In a wire bonder, gold wire of about 25 µm runs down from an air tensioner to a pair of clamp jaws. Between them it must be led without a scratch.

- The wire has to be guided to a point 113 mm below the tensioner's lower face, a few millimetres above the jaws, in a straight line.
- The tensioner has a 3.1 mm hole, 6 deep from that face, and a 3.5 mm bore above it. Air at 0.5 bar enters this bore through a 4.2 mm side port, centred 10 above the face. It must leave upward in a ring and draw air up past the wire, which keeps the wire taut.
- The wire carries the return of a 2 kV spark and a contact check; the head around it is earthed.
- The operator threads the wire by hand and needs to see it.
- Wiped with alcohol daily, in a clean room.
- Yearly need: 60.

Glass answers most of this at once. It is smooth and hard against soft gold, it insulates the wire from the earthed head, it withstands alcohol, and the operator can see the wire inside. I cut the piece from drawn borosilicate tube and fire-polish both ends, because a cut edge would nick the wire.

The outside is 3 mm, which leaves 0.05 all round in the 3.1 hole for glue. In the 3.5 bore above, it leaves a ring 0.25 wide for the air.

The tube is 113 + 15 = 128 long. Its upper end stands 15 inside the tensioner, 2.9 above the port's upper edge. The air therefore meets the tube's side, turns upward in the ring and sucks at the open end. If the tube ended below the port, the air would blow straight across the wire.

The bore is 1.5, wide enough to thread such a fine wire by hand.

CAD program (OpenSCAD, mm):

```openscad
// Guide tube. z = 0 is its lower end, above the jaws; the tensioner's lower face is at z = 113.

$fn = 96;

GLASS_TUBE = [1.5, 3];  // bore, outside
GUIDE_LENGTH = 128;
eps = 0.01;

// A plain round tube that stands on z = 0.
module make_ring(bore, outside, height) {
    difference() {
        cylinder(d = outside, h = height);
        translate([0, 0, -eps])
            cylinder(d = bore, h = height + 2 * eps);
    }
}

make_ring(GLASS_TUBE[0], GLASS_TUBE[1], GUIDE_LENGTH);
```
